- Foot of a welded side frame that travels on rails in a pallet stacker; one at the front, one at the rear, so 20 a year.
- Datum: the plate's inner end, and the rail's centre line.
- Two guide blocks below, 44 mm wide, centred at 400 and 670 mm. Each has four M5 threads, 6 mm deep, at ±18 mm along and ±16 mm across.
- Two 60 mm square posts are welded on top at 322 and 592 mm, centred on the rail.
- A 60 x 40 mm arm is welded along the edge facing the machine's middle, 30 mm from the centre line, from the inner end to 435 mm.
- Loads: inner block 2.7 kN upward on the plate, outer block 1.6 kN downward.
- Dusty hall.

Frame and blocks meet here, so the plate must stay stiff between a post and the block beside it. I use bright flat bar, 70 x 15 mm S235, sawn to 710 mm. Bright bar is straight and flat enough to start from without milling.

From the inner post's face to the block's centre is 48 mm. There 2.7 kN gives 130 N m, and on 2625 mm³ that is 49 MPa, without counting the arm's help. At 15 mm thick, an M5 x 20 screw reaches 5 mm into the 6 mm thread.

The bar's edge lies 30 mm from the rail's centre on the arm's side, flush with the posts, so the arm welds directly to it. The other edge stands 10 mm past the posts and gives room for their welds.

The eight 5.5 mm holes are drilled after the frame is welded, because welding would pull them out of place. Welding also bends the plate, and screwed down bare it would strain the blocks. So it is bedded on them in epoxy levelling compound, and the screws are tightened once that has set.

CAD program (build123d, mm):

```python
"""Sole plate."""

from build123d import *

FRAME_TUBE = (60, 60, 2)
CLEAR = {4: 4.5, 5: 5.5, 6: 6.6, 8: 9, 10: 11, 12: 14, 14: 15.5}  # ISO 273 clearance holes
BLOCK_HOLES = [(a, b) for a in (-18, 18) for b in (-16, 16)]
WIDTH_BLOCK_X = (1165, 1435)
FRAME = FRAME_TUBE[0]
SOLE_X, SOLE_W, SOLE_T = (765, 1475), 70, 15
UP = (0, 0, 1)
UNDER = (Align.CENTER, Align.CENTER, Align.MAX)
CUT = Mode.SUBTRACT


def facing(at, way, x_way=None):
    """A place whose z axis looks along way."""
    return Location(Plane(origin=at, x_dir=x_way, z_dir=way))


def block(xs, ys, zs, mode=Mode.ADD):
    """A box between two values on each axis."""
    with Locations((sum(xs) / 2, sum(ys) / 2, sum(zs) / 2)):
        Box(*(abs(b - a) for a, b in (xs, ys, zs)), mode=mode)


def about(middle, size):
    return (middle - size / 2, middle + size / 2)


def holes(points, face, d, depth):
    """Holes sunk from points on a face that looks along face."""
    with Locations(*[facing(p, face) for p in points]):
        Cylinder(d / 2, depth, align=UNDER, mode=CUT)


with BuildPart() as part:
    block((0, SOLE_X[1] - SOLE_X[0]), (FRAME / 2 - SOLE_W, FRAME / 2), about(0, SOLE_T))
    holes([(x + a - SOLE_X[0], b, SOLE_T / 2) for x in WIDTH_BLOCK_X for a, b in BLOCK_HOLES], UP, CLEAR[5], SOLE_T)

result = part.part
```
